We need the push key that starts a robot vacuum cleaner. It sits in a 20 mm round hole through the top cover, which is 5.5 mm thick there. A circuit board lies parallel to the cover, its face 11.5 mm below the cover's outer surface. On the hole's axis the board carries a small switch about 5 mm tall, with a lamp beside it that should light the key. Two screw posts of 5 mm diameter stand 18 mm to either side of the axis. The key must not stand above the cover, must come back by itself after a finger press of a few newtons, and must not fall out either way. It is used indoors, with dust and greasy fingers. 200,000 a year.

Return, retention and light can all come from one piece if it is elastic, so the key is moulded in light grey silicone and needs no spring.

The cap is 19.4 mm across, which leaves 0.3 mm all round in the hole. Its rim lies 0.3 mm below the cover and its middle 0.6 mm, so a finger finds it and nothing stands proud. Below the cover a skirt of 27.4 mm diameter fills the 6 mm down to the board. It is trapped between the two and clears the screw posts by over 1.5 mm.

Cap and skirt are joined by a web 0.7 mm thick with a free ring 2 mm wide. That ring is the spring. A central post ends 5.15 mm above the board, just off the switch, so the key doesn't hold it pressed. Around the post the cap is hollow and about 2.3 mm thick, which lets the lamp shine through.

The model, in build123d:

```python
"""Start key, upside down: z = 0 is the cover's outer surface, and z runs down to the board."""

from build123d import *

WALL = 2.5
PANEL_T = 3
ROOF_Z = PANEL_T + WALL
KEY_D = 20
KEY_BOARD_Z = 11.5

r, board = KEY_D / 2 - 0.3, KEY_BOARD_Z
with BuildPart() as key:
    with BuildSketch(Plane.XZ):
        Polygon((0, 0.6), (r - 0.6, 0.3), (r, 0.9), (r, ROOF_Z), (r + 4, ROOF_Z), (r + 3.8, board), (r + 2.2, board), (r + 2, ROOF_Z + 0.7), (r - 1.6, ROOF_Z + 0.7), (r - 1.8, 2.8), (2.2, 2.8), (2, board - 5.15), (0, board - 5.15), align=None)
    revolve(axis=Axis.Z)

result = key.part
```
